A rotary stage needs its output face. Heights count from the top of the worm wheel that drives it.

- Wheel: 35 mm bore, 4 mm deep, a 4 mm dowel standing 6 mm up at 22.5 mm radius, and eight holes on a 45 mm circle leading to M4 threads in the bearing below. The dowel stands midway between two of the holes.
- Housing: its top is at height 5, with a recess 104 mm across whose floor is at height 2. Grease must stay in.
- Loads mount by a 31 mm pilot and either four M6 on a 116 mm circle or four M4 on a 56 mm circle.
- A 4 × 3 mm magnet in the rim, at height 9, must trip reed switches on the housing. They start at 68 mm radius.
- A 6 mm stop pin at 57 mm radius is pressed in, at the same angle as the magnet. The nearest M6 for the load lie 45° to either side of it, and one of the M4 lies in line with it.

Peak torque is 109 N m. Two per machine, 20 a year.

A magnet has to work from inside the rim, so carbon steel is out. Stainless 303 is non-magnetic, turns freely and holds M6 threads better than aluminium in a thin disc. Turning gives the form; holes and slot follow on the mill.

The disc is 132 mm across, 2 mm clear of the switches. Below it a step of 103 mm enters the recess with 0.5 mm all round, which makes a gap seal against grease. The rim also clears the housing's top by 0.5 mm.

A spigot centres the table in the wheel's bore, and the dowel sits in a radial slot, so the two never fight. Eight sunk M4 screws carry the torque by friction: 8 × 4.6 kN × 0.15 × 22.5 mm = 124 N m, little more than the peak, so they need a torque wrench.

The stop pin's hole is reamed 0.02 mm under size. A further four M6 threads lie on a 94 mm circle. They run right through into the greased gear room, inside the gap seal, so grease gets out wherever the load leaves them open. Those are plugged with M6 × 8 set screws, sunk 0.5 mm, which end 1.5 mm short of the step's underside. They tighten on nothing, so a thread lock patch holds them.

CAD program (FreeCAD, mm):

```python
"""Table. z counts from the underside of the rotary housing; the top of the worm wheel, height 0 in the brief, lies at z = 38."""

import math
import FreeCAD as App
import Part
from FreeCAD import Vector

THREAD_PITCH = {3: 0.5, 4: 0.7, 5: 0.8, 6: 1, 8: 1.25}
CLEARANCE = {3: 3.4, 4: 4.5, 5: 5.5, 6: 6.6, 8: 9}
COUNTERBORE = {4: 8, 5: 9.5, 6: 11}
LEAD_IN = 0.5
PILOT_PLAY = 0.04
DOWEL_D = 4
DOWEL_L = 12
PIN_LEAD_IN = 0.3
DOWEL_SLOT_L, DOWEL_DEEP = 6, DOWEL_L / 2 + 1  # one pin or a spigot locates a part; the pin that clocks it sits in a slot that points there
ROTARY_H = 43
ROTARY_FLOOR = 6
SEAL_D = 104
SEAL_DEEP = 3
RING_BORE = 35
RING_W = 15
RING_PCI = 45
RING_TOP = ROTARY_FLOOR + RING_W
MODULE = 1
WORM_D = 16
WHEEL_W = 14
ADDENDUM = 0.8 * MODULE
WORM_TIP_R = WORM_D / 2 + ADDENDUM
WORM_Z = RING_TOP + 1.2 + WORM_TIP_R
HUB_R, HUB_TURN, THROUGH_D = 29, 22.5, 31
TABLE_D, TABLE_TOP, TABLE_GAP, TABLE_CIRCLES, TABLE_SINK = 132, 51, 0.5, (94, 116), 4.5
STOP_R = 57
STOP_D = 6
STOP_PRESS = 0.02
MAGNET_D, MAGNET_T, MAGNET_Z = 4, 3, TABLE_TOP - 4
SPIGOT_L = 3
COLLET_PCD = 56
UP = Vector(0, 0, 1)
FRONT = Vector(0, -1, 0)


def ring(d, count, z, start=0):
    turns = [math.radians(start + k * 360 / count) for k in range(count)]
    return [Vector(d / 2 * math.cos(a), d / 2 * math.sin(a), z) for a in turns]


def drilled(points, d, depth, lead_in=0, out=UP):
    """Tools for holes in a face, with out pointing out of it."""
    tools = [Part.makeCylinder(d / 2, depth, p, out * -1) for p in points]
    if lead_in:
        tools += [Part.makeCone(d / 2 + lead_in, d / 2, lead_in, p, out * -1) for p in points]
    return tools


def blind(points, d, depth, out=UP):
    """Holes that end in the drill's point."""
    tips = [Part.makeCone(d / 2, 0, 0.3 * d, p - out * depth, out * -1) for p in points]
    return drilled(points, d, depth, out=out) + tips


def tapped(points, d, depth):
    """Blind threads; the core is drilled three pitches deeper. A through thread is drawn by drilled()."""
    return drilled(points, d, depth) + drilled(points, d - THREAD_PITCH[d], depth + 3 * THREAD_PITCH[d])


def cleared(points, d, depth, sink=0):
    tools = drilled(points, CLEARANCE[d], depth)
    if sink:
        tools += drilled(points, COUNTERBORE[d], sink)
    return tools


def slot_wire(length, d, z=0):
    """A slot along x, length over all."""
    r = d / 2
    c = length / 2 - r
    return Part.Wire([
        Part.LineSegment(Vector(-c, -r, z), Vector(c, -r, z)).toShape(),
        Part.Arc(Vector(c, -r, z), Vector(c + r, 0, z), Vector(c, r, z)).toShape(),
        Part.LineSegment(Vector(c, r, z), Vector(-c, r, z)).toShape(),
        Part.Arc(Vector(-c, r, z), Vector(-c - r, 0, z), Vector(-c, -r, z)).toShape(),
    ])


def dowel_slot(place, depth=DOWEL_DEEP):
    """Along x of place, H7 across, with a lead-in at the mouth."""
    slot = Part.Face(slot_wire(DOWEL_SLOT_L, DOWEL_D)).extrude(Vector(0, 0, -depth))
    lead_in = Part.makeLoft([
        slot_wire(DOWEL_SLOT_L + 2 * PIN_LEAD_IN, DOWEL_D + 2 * PIN_LEAD_IN),
        slot_wire(DOWEL_SLOT_L, DOWEL_D, -PIN_LEAD_IN),
    ], True, True)
    return [tool.transformed(place.toMatrix()) for tool in (slot, lead_in)]


def turned(profile):
    points = [Vector(r, 0, z) for r, z in profile]
    face = Part.Face(Part.makePolygon(points + points[:1]))
    return face.revolve(Vector(0, 0, 0), UP, 360)


HUB_HOLES = ring(RING_PCI, 8, TABLE_TOP, HUB_TURN)
MAGNET_SEAT = Vector(0, -TABLE_D / 2, MAGNET_Z)
WHEEL_TOP = WORM_Z + WHEEL_W / 2
HUB_DOWEL = App.Placement(Vector(0, 0, 0), App.Rotation(UP, 2 * HUB_TURN)) * App.Placement(Vector(RING_PCI / 2, 0, WHEEL_TOP), App.Rotation())  # the spigot centres the table on the wheel, and this pin clocks it
TABLE_SLOT = HUB_DOWEL * App.Placement(Vector(0, 0, 0), App.Rotation(Vector(1, 0, 0), 180))


def spigot(d, tip, root, play=PILOT_PLAY):
    """Profile of a pilot that points down, with its lead-in."""
    r = (d - play) / 2
    return [(r - LEAD_IN, tip), (r, tip + LEAD_IN), (r, root)]


def mouth(d, z):
    """Profile of the lead-in of a bore that opens upward."""
    return [(d / 2 + LEAD_IN, z), (d / 2, z - LEAD_IN)]


SEAL_R, SEAL_Z = SEAL_D / 2 - TABLE_GAP, ROTARY_H - SEAL_DEEP + 1  # the step of the gap seal
TABLE_PROFILE = [
    (THROUGH_D / 2, WHEEL_TOP - SPIGOT_L), *spigot(RING_BORE, WHEEL_TOP - SPIGOT_L, WHEEL_TOP), (HUB_R, WHEEL_TOP), (HUB_R, SEAL_Z), (SEAL_R, SEAL_Z),
    (SEAL_R, ROTARY_H + TABLE_GAP), (TABLE_D / 2, ROTARY_H + TABLE_GAP), (TABLE_D / 2, TABLE_TOP - LEAD_IN), (TABLE_D / 2 - LEAD_IN, TABLE_TOP), *mouth(THROUGH_D, TABLE_TOP),
]

table = turned(TABLE_PROFILE)
table = table.cut(cleared(HUB_HOLES, 4, TABLE_TOP, TABLE_SINK))
# The inner four open into the gear room; set screws M6x8 with thread lock patch plug them where the load leaves them open
table = table.cut(drilled([p for d in TABLE_CIRCLES for p in ring(d, 4, TABLE_TOP, 45)], 6, TABLE_TOP - SEAL_Z))
table = table.cut(tapped(ring(COLLET_PCD, 4, TABLE_TOP), 4, 6))
table = table.cut(blind([MAGNET_SEAT], MAGNET_D + 0.1, MAGNET_T, FRONT))
table = table.cut(dowel_slot(TABLE_SLOT))
table = table.cut(drilled([Vector(0, -STOP_R, TABLE_TOP)], STOP_D - STOP_PRESS, TABLE_TOP - SEAL_Z, PIN_LEAD_IN))  # undersize dowel reamer

result = table.removeSplitter()
Part.show(result)
```
